This is the front wall of a drilling rig's engine hood. It has to pass a roof post and a switchboard.

Lengths are from the post's centre, widths from the machine's centreline, heights from the deck. The post's base reaches 92 mm back and 178 mm left. The main motor's fan cowl, 440 mm across, starts 130 mm back, centred 440 mm right and 225 mm up. On the left, the switchboard starts 227 mm ahead of the post, and its cable glands reach to 364 mm left. The seat's base ends 264 mm ahead, but its back leans out to 248 mm ahead, 608 mm up.

The wall runs from the right wall's inside, 687 mm right, to 719 mm left, and up to the roof at 1,001 mm. A side door leans in from 750 mm up at 725 mm left to 890 mm up at 663 mm left. Above this slope a 5 mm header, its inside 655 mm left, runs up to the roof.

Hoses need grommets that seat in a 66 mm hole at 590 mm right, 529 mm up, and in a 96 mm hole at 150 mm right, 110 mm up. Sixty a year.

No straight wall can pass behind the post and still enclose the switchboard, so this one has a step. A single sheet of 3 mm S235 is laser-cut and bent twice, in opposite directions, then welded into the hood and painted.

The right part stands 100 mm behind the post's centre, between the post's base and the fan cowl. At 250 mm left it turns forward, clear of both the post and the cable glands. It turns left again 240 mm ahead of the post, in the narrow space between seat and switchboard. The two bends also stiffen the 1 m high sheet.

The motor's fan draws its air through eight slots, 340 × 30 mm, 45 mm apart and centred on the cowl. Together they open 0.08 m².

The two hose holes are sized for their grommets. The upper left corner is cut back along the door's slope, so that the door can close, and above that to the header's inside. All openings are cut in the flat sheet.

The part in CadQuery (millimetres):

```python
"""Hood front wall. x runs to the machine's tail, with the post's centre at 540; y runs right from the centreline; z runs up, with the deck at 680."""

import cadquery as cq

T3 = 3.04
T5 = 4.76
T6 = 6.35
T13 = 12.7
T19 = 19.05
BEND_R = {T3: 4}
HALF_W = 725
DECK_Z = 680
GROMMET_WALL = 3
# mounts are (x, y, dx, dy): a unit's middle, and half its bolt spacing; cases are (length, width, height)
OIL_TANK, OIL_CASE = (-100, 480, 655, 150), (1260, 420, 460)
FILTER = (-200, 110, 75, 75)
RETURN_Z = 50
SUCTION_PORT = (200, 104)
SUCTION_OUT = 101
HOOD_XS = (640, 2700)
HOOD_Z = 1684
HOOD_RIGHT = 690
HOOD_BAY_X = (300, 1267)
HOOD_BAY_Y = -250
HEADER_Y = -660
HOOD_UNDER = HOOD_Z - T3
DOOR = [(-HALF_W, 690), (-HALF_W, 1430), (HEADER_Y - T3, 1570), (HEADER_Y - T3, 1615)]
MOTOR_GRILLE = (340, 30, range(750, 1066, 45))
MOTOR = (1050, 440, 155.5, 178)


def door_room(body, x):
    """Cuts a cross wall back to the door's slope."""
    corner = (
        cq.Workplane("YZ", origin=(x - 2 * T3, 0, 0))
        .polyline([(-HALF_W, DOOR[1][1] - 15), (HEADER_Y + T5, DOOR[2][1] - 3), (HEADER_Y + T5, HOOD_Z), (-HALF_W, HOOD_Z)])
        .close()
        .extrude(4 * T3)
    )
    return body.cut(corner)


def hood_ways():
    """Bore and place (y, z) of the grommets for the return hose and the suction hose."""
    floor = DECK_Z + T6
    tank_y, filter_y = OIL_TANK[1], FILTER[1]
    _, width, height = OIL_CASE
    return [(60, (tank_y + filter_y, floor + height + T13 + RETURN_Z)), (90, (tank_y - width / 2 - T19 - SUCTION_OUT, floor + SUCTION_PORT[1]))]


front_x, side_x = HOOD_XS[0], HOOD_BAY_X[0]
wall = (
    cq.Workplane("XY", origin=(0, 0, DECK_Z))
    .polyline([
        (front_x, HOOD_RIGHT - T3),
        (front_x, HOOD_BAY_Y),
        (side_x, HOOD_BAY_Y),
        (side_x, 6 - HALF_W),
        (side_x + T3, 6 - HALF_W),
        (side_x + T3, HOOD_BAY_Y - T3),
        (front_x + T3, HOOD_BAY_Y - T3),
        (front_x + T3, HOOD_RIGHT - T3),
    ])
    .close()
    .extrude(HOOD_UNDER - DECK_Z)
)
# each bend: the inside first, then the outside
for x, y, r in [
    (front_x, HOOD_BAY_Y, BEND_R[T3]),
    (front_x + T3, HOOD_BAY_Y - T3, BEND_R[T3] + T3),
    (side_x + T3, HOOD_BAY_Y - T3, BEND_R[T3]),
    (side_x, HOOD_BAY_Y, BEND_R[T3] + T3),
]:
    middle = (x, y, (DECK_Z + HOOD_UNDER) / 2)
    wall = wall.edges(cq.selectors.NearestToPointSelector(middle)).fillet(r)

wall = door_room(wall, side_x)

front = cq.Workplane("YZ", origin=(front_x, 0, 0))
for d, at in hood_ways():
    wall = wall.cut(front.pushPoints([at]).circle(d / 2 + GROMMET_WALL).extrude(T3))

# the main motor's fan draws its air here
grille = front.pushPoints([(MOTOR[1], z) for z in MOTOR_GRILLE[2]]).slot2D(*MOTOR_GRILLE[:2]).extrude(T3)
result = wall.cut(grille)
```
